This is the armour over a robot's shoulder. It turns with the arm as that swings forward. Heights are from the floor, x outward from the robot's midline.

- It is fixed to an upright steel yoke whose outer face is at x = 207. The yoke's tab is 72 mm wide and reaches from height 1258 to 1319.
- The upper arm under it is up to 108 mm deep, tops out at 1279, and swings outward by 45° about a fore-and-aft axis at x 262, height 1230. The cap must not stop it.
- The torso's side is at x 188; the robot passes an 850 mm doorway.
- A visitor leans on it: 100 N down at x = 345.
- A black inlay, made separately, decorates it.
- 200 a year, without moulds; painted.

Leaning puts 100 N × 138 mm = 13.8 N·m on the fixing, so that end gets the material. An 8 mm wall closes the inner end above height 1274, and four M4 screws, 52 × 20 mm apart, clamp it between the yoke and a tapped steel plate. With the wall's heel bearing on the yoke, each upper screw pulls about 154 N.

The rest is an arch with 5 mm walls, from x 206 to 353.5. It is open at the outer end, and its hem rises from 1166 to 1202 mm, which lets the arm swing out. The inlay lies on a ledge 6 mm wide in a recess 3.3 mm deep that runs right over the arch. Once bonded, it ties the two hoops together. Outer edges are rounded to 3 mm.

I print it in PETG, standing on its inner end, with five perimeters and half infill: tough, and no mould for 200 a year.

The model, in CadQuery:

```python
"""Shoulder cap."""

import math
import cadquery as cq

BLEND = 3  # along the cap's outer edges
CAP_SECTIONS = [(200, 85, 77, 1330, 50), (360, 80, 72, 1296, 44)]  # x, half depth at the hem and at the top, top, corner
CAP_OUTLINE = [(206, 1345), (206, 1166, 16), (347, 1202, 22), (357, 1345)]
CAP_WINDOW = [(229, 1345), (230, 1194, 5), (327, 1219, 12), (336, 1345)]
CAP_T, CAP_WALL = 5, 8  # the arch, and the wall across its inner end
SIDE_X = 142
SHAFT_END = 61
YOKE_X = SIDE_X + SHAFT_END
YOKE_T = 4
CAP_HEEL = 1274
CAP_SCREW_Z = 1301
CAP_SCREWS = (52, 20)
CAP_SPOTS = [(i * CAP_SCREWS[0] / 2, CAP_SCREW_Z + j * CAP_SCREWS[1] / 2) for i in (-1, 1) for j in (-1, 1)]
CLEAR = {3: 3.4, 4: 4.5, 5: 5.5, 6: 6.6, 8: 9}


def outline(wp, points):
    """A closed wire through corners (x, y) or (x, y, radius), from a sharp first corner."""
    at = [cq.Vector(*p[:2]) for p in points]
    wp = wp.moveTo(at[0].x, at[0].y)
    for k, p in enumerate(points[1:], 1):
        if len(p) == 2:
            wp = wp.lineTo(*p)
            continue
        r = p[2]
        a = (at[k - 1] - at[k]).normalized()
        b = (at[(k + 1) % len(at)] - at[k]).normalized()
        half = a.getAngle(b) / 2
        start = at[k] + a * (r / math.tan(half))
        middle = at[k] + (a + b).normalized() * (r * (1 / math.sin(half) - 1))
        end = at[k] + b * (r / math.tan(half))
        wp = wp.lineTo(start.x, start.y).threePointArc((middle.x, middle.y), (end.x, end.y))
    return wp.close()


def prism(points):
    return outline(cq.Workplane("XZ"), points).extrude(500, both=True)


def cap_solid(out):
    sections = []
    for x, hem, half, top, r in CAP_SECTIONS:
        points = [
            (hem + out, 1150),
            (half + out, top + out, r + out),
            (-half - out, top + out, r + out),
            (-hem - out, 1150),
        ]
        sections.append(outline(cq.Workplane("YZ", origin=(x, 0, 0)), points).val())
    return cq.Workplane(obj=cq.Solid.makeLoft(sections, True))


def cap_window(inset):
    (x0, z0), (x1, z1, r1), (x2, z2, r2), (x3, z3) = CAP_WINDOW
    return prism([(x0 + inset, z0), (x1 + inset, z1 + inset, r1), (x2 - inset, z2 + inset, r2), (x3 - inset, z3)])


# the rims of the arch, without the edges that run along it or straight across it
part = (
    cap_solid(0)
    .intersect(prism(CAP_OUTLINE))
    .edges()
    .filter(lambda e: e.BoundingBox().xlen < 130 and e.BoundingBox().ylen < 100)
    .fillet(BLEND)
)

wall = cq.Workplane("XY", origin=(YOKE_X + YOKE_T, -99, CAP_HEEL)).box(CAP_WALL, 198, 1400 - CAP_HEEL, centered=False)
part = part.cut(cap_solid(-CAP_T).cut(wall))

part = part.cut(cap_window(0).cut(cap_solid(-3.3)))
part = part.cut(cap_window(6))

screws = (
    cq.Workplane("YZ", origin=(200, 0, 0))
    .pushPoints(CAP_SPOTS)
    .circle(CLEAR[4] / 2)
    .extrude(YOKE_X + YOKE_T + CAP_WALL - 200)
)
result = part.cut(screws)
```
